This bracket carries the drive of a sorting gate behind a conveyor's rear flange. Datum: gate pivot, flange top; x along the lane, y rearward, z up.

- Flange: 1.5 mm thick, ends at y 5.5. 4 mm pivot pin at the origin, M4 at x 16.
- Post: M3, end face at (−53.4, −13.5, −33.8). A conveyor cord runs in front of y −19.5.
- Solenoid: 50 x 30 x 30, axis y 9, z −19.1, front face x −28.4. M3 threads underneath at (−40.4, 1) and (−66.4, 17); needs 3 mm of setting along x.
- Its plunger moves a 6.06 mm upright roller from x 7.6 to −5.1 at y 9. The roller needs guiding at flange height and pushes sideways with 15 N. Its 4 mm pin comes in from the left, and the roller is then put on from above.
- Stops on M3 posts: (15.4, 11) hanging, (4, 26) standing.
- Cover: M3 at x 4 and 22, z −8.5, against a face at y 32.

Pupils may push the solenoid by hand. 600 a year.

The solenoid sits below the flange and the roller's guide above it, so I fold one 1.5 mm 304 sheet twice into a C: deck, rear wall and shelf. Laser cutting places nearly all the holes in one blank, and only the press-in seats are reamed.

The deck lies on the flange. Its slot is 6.26 mm wide, 0.2 mm more than the roller, and takes the 15 N on its edge. It is open to the left, where the roller's pin enters, and ends 1 mm beyond the roller's last position, so the rubber stop works first.

Hung from the deck alone, the solenoid would be a long lever for a pupil's hand. So the shelf sends a 12 mm wide tongue forward to the post. It passes under the post with 0.3 mm of play, which its screw draws shut, and its tip stays 1.5 mm from the cord.

Slots under the solenoid give the 3 mm of setting. The stops' posts and the cover's clinch nuts sit in 4.2 mm holes. The standing stop's hole is only 0.9 mm from the bend, which would draw it oval, so it is drilled and reamed after folding.

CAD program (build123d, mm):

```python
"""Gate bracket."""

from math import acos, cos, radians, sin, sqrt, tan
from build123d import *

UP = (Align.CENTER, Align.CENTER, Align.MIN)
CLEAR = {3: 3.4, 4: 4.3}  # clearance holes by thread
CLINCH_D = 4.2
SHEET = 1.5
CORD_GAP = 0.3  # the cords run clear of the floor until a workpiece weighs on them
CHANNEL_H = 15 + CORD_GAP
RAIL_PITCH = 16
GATE_SWING = 60
WING_Y = 1
WING_T = 3.5
CRANK_R = 8
CRANK_ANGLE = -30
LINK_L = 13
PAST_CENTRE = 0.7
CRANK, CRANK_BACK = [(CRANK_R * cos(radians(a)), CRANK_R * sin(radians(a))) for a in (CRANK_ANGLE, CRANK_ANGLE + GATE_SWING)]
KNEE_X, KNEE_Y = CRANK[0] + PAST_CENTRE, CRANK[1] + sqrt(LINK_L**2 - PAST_CENTRE**2)
GUIDE_PLAY = 0.2
GUIDE_PAST = 1
BUFFER_D = 10
BUFFER_ALONG_WING = 24.5
BUFFER_ASIDE = 2
BUSH_D = 6
BUSH_PRESS = 0.06
HOOD_FRONT = -5
HOOD_BACK = 33.5
HOOD_FRONT_X, HOOD_BACK_X = (-6.5, 35), (-2, 28.5)
HOOD_SCREWS = [(4, -8.5), (22, -8.5)]
SHELF_POST_L, SHELF_POST_Y, TONGUE_W, TONGUE_EDGE = 20, -13.5, 12, 4.5  # a post, clinched flush in the channel's floor, carries the solenoid's shelf by a tongue
TONGUE_PLAY = 0.3  # the tongue slides in under the post, and its screw draws it up
BRACKET_BACK, BRACKET_LEFT, BRACKET_BOTTOM, BRACKET_ARM_TOP = HOOD_BACK - SHEET, -11.5, -CHANNEL_H - SHELF_POST_L - TONGUE_PLAY, -5.5
SOLENOID_L = 50
SOLENOID_S = 30
SOLENOID_HOLES, SOLENOID_SETTING = [(-12, -8), (-38, 8)], 3  # from its face; slots let the plunger close as the gate meets its buffer
COLLAR_AT = 6
SPRING_FITTED = 30
SOLENOID_X = KNEE_X - COLLAR_AT - SPRING_FITTED
SHELF_FRONT, RIB_FRONT = KNEE_Y - SOLENOID_S / 2, 22
SHELF_POST = (SOLENOID_X - SOLENOID_L / 2, SHELF_POST_Y)
OUT_BUFFER = (KNEE_X + sqrt(((BUSH_D + BUSH_PRESS + BUFFER_D) / 2) ** 2 - BUFFER_ASIDE**2), KNEE_Y + BUFFER_ASIDE)  # under the deck, it meets the knee's roller
BACK_BUFFER = tuple(Vector(BUFFER_ALONG_WING, WING_Y + WING_T + BUFFER_D / 2).rotate(Axis.Z, GATE_SWING))[:2]  # on the deck, it meets the gate's wing
STANDOFF_D = 4.2


def rounded(corners):
    """A face through corners (x, y), or (x, y, r) where a corner is rounded."""
    points = [Vector(c[0], c[1]) for c in corners]
    ends = []
    for k, (corner, p) in enumerate(zip(corners, points)):
        if len(corner) < 3 or not corner[2]:
            ends.append((p, None, p))
            continue
        a, b = (points[k - 1] - p).normalized(), (points[(k + 1) % len(points)] - p).normalized()
        half, r = acos(a.dot(b)) / 2, corner[2]
        ends.append((p + a * (r / tan(half)), p + (a + b).normalized() * (r / sin(half) - r), p + b * (r / tan(half))))
    edges = []
    for (start, middle, end), following in zip(ends, ends[1:] + ends[:1]):
        if middle is not None:
            edges.append(Edge.make_three_point_arc(start, middle, end))
        if (following[0] - end).length > 1e-6:
            edges.append(Edge.make_line(end, following[0]))
    face = Face(Wire(edges))
    return face if face.normal_at().Z > 0 else -face


def beside(line, t):
    """The line that runs t to the left of a line of corners (x, y, r), with concentric radii."""
    points = [Vector(c[0], c[1]) for c in line]
    lefts = [Vector(0, 0, 1).cross((b - a).normalized()) for a, b in zip(points, points[1:])]
    out = []
    for corner, p, a, b in zip(line, points, lefts[:1] + lefts, lefts + lefts[-1:]):
        q = p + (a + b) * (t / (1 + a.dot(b)))
        out.append((q.X, q.Y, corner[2] and corner[2] + (-t if a.cross(b).Z > 0 else t)))
    return out


def wall(line, t):
    """Corners of a wall of thickness t that lies to the left of the line."""
    return line + beside(line, t)[::-1]


def folded(points, t):
    """Section of sheet that lies to the left of the points and is bent at each of them."""
    turns = [(b[0] - a[0]) * (c[1] - b[1]) - (b[1] - a[1]) * (c[0] - b[0]) for a, b, c in zip(points, points[1:], points[2:])]
    radii = [0, *(2 * t if turn > 0 else t for turn in turns), 0]
    return rounded(wall([(*p, r) for p, r in zip(points, radii)], t))


def bracket_deck():
    """The deck, with the guide of the knee's roller; it is open to the left, where the knee pin comes in."""
    back, r = BRACKET_BACK - 2 * SHEET, (BUSH_D + BUSH_PRESS + GUIDE_PLAY) / 2
    end, rear, front = KNEE_X + GUIDE_PAST + r, KNEE_Y + r, KNEE_Y - r
    guide = [(BRACKET_LEFT, rear, 1), (end, rear, r), (end, front, r), (BRACKET_LEFT, front, 1)]
    return [(HOOD_FRONT_X[0], HOOD_FRONT, 2), (HOOD_FRONT_X[1], HOOD_FRONT, 2), (HOOD_BACK_X[1], back), (BRACKET_LEFT, back), *guide, (BRACKET_LEFT, 2, 2)]


def bracket_back():
    """The rear wall in x and z, between its two bends."""
    top, bottom, left = -SHEET, BRACKET_BOTTOM + 2 * SHEET, SOLENOID_X - SOLENOID_L
    return [(HOOD_BACK_X[1], top), (BRACKET_LEFT, top), (BRACKET_LEFT, BRACKET_ARM_TOP, 1), (left, BRACKET_ARM_TOP, 2), (left, bottom), (HOOD_BACK_X[1], bottom)]


def bracket_shelf():
    """The solenoid's shelf, which reaches under the channel to its post and runs on as a rib along the wall."""
    left, right, back = SOLENOID_X - SOLENOID_L, HOOD_BACK_X[1], BRACKET_BACK - 2 * SHEET
    tongue = [(SHELF_POST[0] + side * TONGUE_W / 2, SHELF_POST_Y - TONGUE_EDGE, TONGUE_EDGE) for side in (-1, 1)]
    return [(left, back), (left, SHELF_FRONT, 2), *tongue, (SOLENOID_X, SHELF_FRONT, 2), (SOLENOID_X, RIB_FRONT, 2), (right, RIB_FRONT, 2), (right, back)]


inside = BRACKET_BACK - SHEET
with BuildPart() as part:
    with BuildSketch():
        add(rounded(bracket_deck()))
    extrude(amount=SHEET)
    with BuildSketch(Plane.YZ.offset(BRACKET_LEFT)):
        add(folded([(inside - 2 * SHEET, 0), (inside, 0), (inside, -2 * SHEET)], SHEET))
    extrude(amount=HOOD_BACK_X[1] - BRACKET_LEFT)
    with BuildSketch(Plane.XZ.offset(-BRACKET_BACK)):
        add(rounded(bracket_back()))
        with Locations(*HOOD_SCREWS):
            Circle(CLINCH_D / 2, mode=Mode.SUBTRACT)
    extrude(amount=SHEET)
    with BuildSketch(Plane.YZ.offset(SOLENOID_X - SOLENOID_L)):
        add(folded([(inside - 2 * SHEET, BRACKET_BOTTOM), (BRACKET_BACK, BRACKET_BOTTOM), (BRACKET_BACK, BRACKET_BOTTOM + 3 * SHEET)], SHEET))
    extrude(amount=HOOD_BACK_X[1] - SOLENOID_X + SOLENOID_L)
    with BuildSketch(Plane.XY.offset(BRACKET_BOTTOM)):
        add(rounded(bracket_shelf()))
        with Locations(SHELF_POST):
            Circle(CLEAR[3] / 2, mode=Mode.SUBTRACT)
    extrude(amount=SHEET)
    with Locations(OUT_BUFFER, BACK_BUFFER):
        Cylinder(STANDOFF_D / 2, SHEET, align=UP, mode=Mode.SUBTRACT)
    with BuildSketch():
        with Locations((0, 0), (RAIL_PITCH, 0)):
            Circle(CLEAR[4] / 2)
        with Locations(*[(SOLENOID_X + x, KNEE_Y + y) for x, y in SOLENOID_HOLES]):
            SlotCenterToCenter(SOLENOID_SETTING, CLEAR[3])
    extrude(amount=-BRACKET_BOTTOM, both=True, mode=Mode.SUBTRACT)

result = part.part
```
